The front wall of our teaching robot's pelvis has an opening, 24 wide and 32 high, centred 11 mm above the hip axes. I need something to cover it and keep fingers and loose leads out.

Measure from the point midway between the two hip roll axes. Two M3 threaded posts stand at x ±17.8, 11.7 up, and end 8.5 mm ahead of the pelvis wall. The hip joints turn at x ±37, height 0. Their moving ends have a radius of 10.5 mm, and their screw heads reach 6 mm ahead of the wall. The screws that hold the hip servos have heads 4 mm across, which stand 1.6 mm off the wall at x ±30 and ±44, 20 and 27.5 up. The chest begins 35.8 mm up. The legs must swing freely below.

It carries nothing but knocks from hands and falls. Indoor use, 300 a year, and it is in plain view.

The cover has to bridge an opening on two posts only and stay clear of two turning joints. I fold it from 1.5 mm aluminium 5052-H32, laser-cut, which needs no tooling at 300 a year.

Its inner face sits on the posts, 8.5 mm ahead of the wall, so the hips' screw heads pass 2.5 mm behind it. The plate is 87 mm wide and runs from 9.8 below the axes to 33.9 above, just under the chest. Both lower corners are cut away on a slant towards a narrow chin, which leaves most of each hip joint open.

A flat plate on two screws would flex when knocked, so the top, the sides and the chin are turned back. These rims are 8 mm deep overall and stop 2 mm short of the pelvis, so the side rims clear the heads of the hip servos' outer screws by 0.4 mm. At the chin the lip is only 16 mm wide, so a 1.5 mm relief slot on each side keeps its bend from tearing the sheet.

The folded cover alone would not keep everything out. Its slanted edges have no rim and stand 8.5 mm off the pelvis, so a loose lead, and perhaps a child's finger, could slip behind them and into the opening. Rims there would run into the hip joints. So I close the opening itself with a 0.5 mm polycarbonate sheet, 30 wide and 38 high, on the front of the pelvis wall. It fits between the posts and laps the wall by 3 mm all round, where 3 mm double-sided tape holds it. It goes on before the cover.

The model, in CadQuery:

```python
"""Pelvis guard. Its inner face lies at y = 0; heights over the hip roll axes."""

import math

import cadquery as cq

T = 1.5
R = 1.5  # inside its bends
SETBACK = T + R  # outer face to the start of a square bend
M3_HOLE = 3.4
GUARD_POST = (17.8, 11.7)
GUARD_X, GUARD_TOP, GUARD_BOTTOM, GUARD_CORNER, GUARD_CHIN, GUARD_LIP = 43.5, 33.9, -9.8, 14.5, 18, 8
GUARD_DEPTH = 8
SIDES = (1, -1)


def either(u, v):
    return [(u, v), (-u, v)]


def flange(width, length, corner=2):
    """A square bend and its plain flange, for an edge along x through the origin with the sheet below it; it folds to +y."""
    c = math.sqrt(0.5)
    return (
        cq.Workplane("YZ")
        .moveTo(-T, 0)
        .threePointArc((R - SETBACK * c, SETBACK * c), (R, SETBACK))
        .lineTo(R + length, SETBACK)
        .lineTo(R + length, R)
        .lineTo(R, R)
        .threePointArc((R - R * c, R * c), (0, 0))
        .close()
        .extrude(width / 2, both=True)
        .edges("|Z and >Y")
        .fillet(corner)
    )


x, top, bottom, lip = GUARD_X - SETBACK, GUARD_TOP - SETBACK, GUARD_BOTTOM + SETBACK, GUARD_DEPTH - SETBACK
side = top - 1 - GUARD_CORNER

relief = [(GUARD_LIP + T, GUARD_BOTTOM + 0.5, 0.8), (GUARD_LIP + T, bottom + T, 0.7), (GUARD_LIP, bottom + T, 0.7)]
rounded = [(GUARD_CHIN, GUARD_BOTTOM + 0.5, 2), *relief]
half = [(x, top), (x, GUARD_CORNER - SETBACK), *[c[:2] for c in rounded], (GUARD_LIP, bottom)]

guard = (
    cq.Workplane("XZ")
    .polyline(half + [(-u, v) for u, v in reversed(half)])
    .close()
    .pushPoints(either(*GUARD_POST))
    .circle(M3_HOLE / 2)
    .extrude(T)
)
for u, v, radius in rounded:
    guard = (
        guard.edges("|Y")
        .filter(lambda e: math.hypot(abs(e.Center().x) - u, e.Center().z - v) < 0.01)
        .fillet(radius)
    )

# The slanted edges stay bare, clear of the hip joints; a polycarbonate sheet taped to the pelvis closes the opening behind them
edges = [
    ((0, 0, top), 0, 2 * x - 2),
    ((0, 0, bottom), 180, 2 * GUARD_LIP),
    *[((s * x, 0, GUARD_CORNER + side / 2), s * 90, side) for s in SIDES],
]
for at, turn, width in edges:
    guard = guard.union(flange(width, lip, 1).rotate((0, 0, 0), (0, 1, 0), turn).translate(at))

result = guard
```
